- Covers a heated shaking bath at up to 100 °C. Condensate must not drip into open flasks, and the user watches them with the lid shut.
- Datum: the tank's rim and the centre of its 248 x 294 mm opening (294 front to rear). The rim's inner edge is rounded over 3 mm, then flat to at least 10 mm from the opening.
- Rear wall: two friction hinges, 1.2 N m each, with M4 screws 34 mm up, 72.5 and 99.5 mm either side of centre.
- Right wall: a grip on an M6 screw, 52 mm up and 118 mm forward, and an 8 mm magnet outside, 5.5 mm up and 139 mm forward.
- It stays where it is left and opens with 20 N at most.
- Height available: 200 mm above the rim.
- 1,000 a year.

Water that condenses under a flat lid falls where it forms. This lid is a gable, sloping about 25° to the front and 39° to the rear, so drops can run to the walls. At the foot the inner faces stand 1 to 2 mm outside the opening, over the rounded edge, and the water runs back into the tank. Dripping is to be tested.

Clear polycarbonate shows the flasks and keeps its shape at 100 °C. Steam ages it, so its life is to be tested. One moulding gives the whole hood without joints.

The wall is 4 mm throughout, with edges rounded 8 mm outside and 4 mm inside. About 0.185 m² x 4 mm x 1.2 g/cm³ makes 0.9 kg. With its weight some 160 mm from the hinges that is 1.4 N m, which the hinges' 2.4 N m can hold.

The upright walls lean 3° to leave the mould. The five screw holes lie across its pull, so they are drilled afterwards, which saves slides.

CAD program (FreeCAD, mm):

```python
"""Lid."""

import math

import FreeCAD as App
import Part
from FreeCAD import Vector

LID_W, LID_L, LID_EAVE, LID_H, RIDGE_Y, LID_WALL, LID_R, LID_DRAFT = 258, 306, 64, 152, 40, 4, 8, 3
HINGE_XS = (-86, 86)
HINGE_UP = 22.5
HINGE_HOLES = (-13.5, 13.5)
HINGE_ROW = 12
SETBACK = 10
GRIP_Y = -118
GRIP_Z = 52
LEAN = math.tan(math.radians(LID_DRAFT))


def pos(x, y, z=0):
    """A placement that only moves."""
    return App.Placement(Vector(x, y, z), App.Rotation())


HINGE = App.Placement(
    Vector(0, SETBACK / math.cos(math.radians(LID_DRAFT)), 0),
    App.Rotation(Vector(1, 0, 0), LID_DRAFT - 90),
) * pos(0, -HINGE_UP)  # from the lid's rear edge; its y runs down the wall
GRIP = App.Placement(
    Vector(LID_W / 2 - GRIP_Z * LEAN, GRIP_Y, GRIP_Z),
    App.Rotation(Vector(0, 1, 0), 90 - LID_DRAFT),
)


def both(*half):
    """A symmetric line from its right half."""
    return [*half, *[(-u, v) for u, v in reversed(half)]]


def polygon(points):
    """A flat face from its corners."""
    return Part.Face(Part.makePolygon(points + points[:1]))


def lid_form(inset=0):
    """The lid's solid shape, inset from its outside."""
    y, x = LID_L / 2, LID_W / 2
    side = polygon([Vector(-LID_W, u, v) for u, v in (
        (y + 20 * LEAN, -20),
        (y - LID_EAVE * LEAN, LID_EAVE),
        (RIDGE_Y, LID_H),
        (LID_EAVE * LEAN - y, LID_EAVE),
        (-y - 20 * LEAN, -20),
    )])
    if inset:
        side = side.makeOffset2D(-inset)
    front = polygon([Vector(u, -LID_L, v) for u, v in both((x - inset, 0), (x - inset - 200 * LEAN, 200))])
    form = side.extrude(Vector(2 * LID_W, 0, 0)).common(front.extrude(Vector(0, 2 * LID_L, 0)))
    return form.makeFillet(LID_R - inset, [e for e in form.Edges if e.CenterOfMass.z > 1])


LID_HOLES = [(GRIP, 6.6)] + [
    (pos(x, LID_L / 2) * HINGE * pos(u, -HINGE_ROW, -SETBACK), 5) for x in HINGE_XS for u in HINGE_HOLES
]

lid = lid_form().cut(lid_form(LID_WALL))
for place, d in LID_HOLES:
    hole = Part.makeCylinder(d / 2, 3 * LID_WALL, Vector(0, 0, -2 * LID_WALL))
    lid = lid.cut(hole.transformed(place.toMatrix()))

result = lid
Part.show(result)
```
